A swivel castor under a delivery robot hangs beside the bar that carries it, and only its inner two screws can reach that bar. Take the swivel axis at the castor plate's top face as datum, x outward: the castor plate is 100 x 80 mm (x by y) with four M8 holes at x = ±40, y = ±30. The bar is 30 mm wide, centred on x = -40; its underside lies 6 mm above the castor plate and has M8 threads at y = ±30. This part fills that gap and holds the castor's outer side. The castor pushes up with at most 1,000 N, up to 16 mm off its axis as it swivels, and wet floors splash it. Once fitted, its upper side can't be reached with a spanner. 1,200 a year.

The gap sets a 6 mm plate, and the load decides whether that is enough. The castor pushes up as much as 41 mm outside the bar's edge, which gives 41 N m at the edge. A section of 80 × 6 mm sees 85 MPa, so plain S235 will do, even without help from the castor's own plate.

The outline runs from the bar's inner edge at x = -55 to the castor plate's outer edge at x = 50. So it bears on the bar's whole width and supports the whole castor plate. Corners have a radius of 8 mm.

The inner holes are 9 mm, for screws that pass through into the bar. The outer two are 10.5 mm and take pressed-in M8 nuts, because no spanner reaches the upper side. The blank is laser cut, drilled for the nuts, tumbled and zinc plated against the splashes.

The part in CadQuery (millimetres):

```python
"""Castor seat."""

import cadquery as cq

CLEAR = {2.5: 2.9, 3: 3.4, 4: 4.5, 5: 5.5, 6: 6.6, 8: 9}
CLINCH = {4: (5.4, 7.9, 2), 5: (6.4, 8.7, 2), 8: (10.5, 12.7, 5.5)}  # self-clinching nuts: hole, body, height
CASTOR_X = 152
CASTOR_PLATE = (100, 80)
CASTOR_HOLES = (80, 60)
CASTOR_CORNER = 8
ARM_X = 112
ARM_W = 30
CASTOR_SEAT_T = 6
SIDES = (-1, 1)


def grid(size, centre=(0, 0)):
    """The four corners of a hole pattern."""
    return [(centre[0] + s * size[0] / 2, centre[1] + e * size[1] / 2) for e in SIDES for s in SIDES]


ROCKER_X = CASTOR_X - ARM_X  # from the bar's middle plane to the castor's axis
INNER_SCREWS, OUTER_SCREWS = ([(x, y) for x, y in grid(CASTOR_HOLES) if s * x > 0] for s in SIDES)  # about the castor's axis, x outward

# About the castor's axis, x outward; its inner edge lies under the bar's.
inner, outer = -ROCKER_X - ARM_W / 2, CASTOR_PLATE[0] / 2

result = (
    cq.Workplane("XY")
    .center((inner + outer) / 2, 0)
    .rect(outer - inner, CASTOR_PLATE[1])
    .extrude(CASTOR_SEAT_T)
    .edges("|Z")
    .fillet(CASTOR_CORNER)
    .faces(">Z")
    .workplane(origin=(0, 0, CASTOR_SEAT_T))
    .pushPoints(INNER_SCREWS)
    .hole(CLEAR[8])
    .faces(">Z")
    .workplane(origin=(0, 0, CASTOR_SEAT_T))
    .pushPoints(OUTER_SCREWS)
    .hole(CLINCH[8][0])
)
```
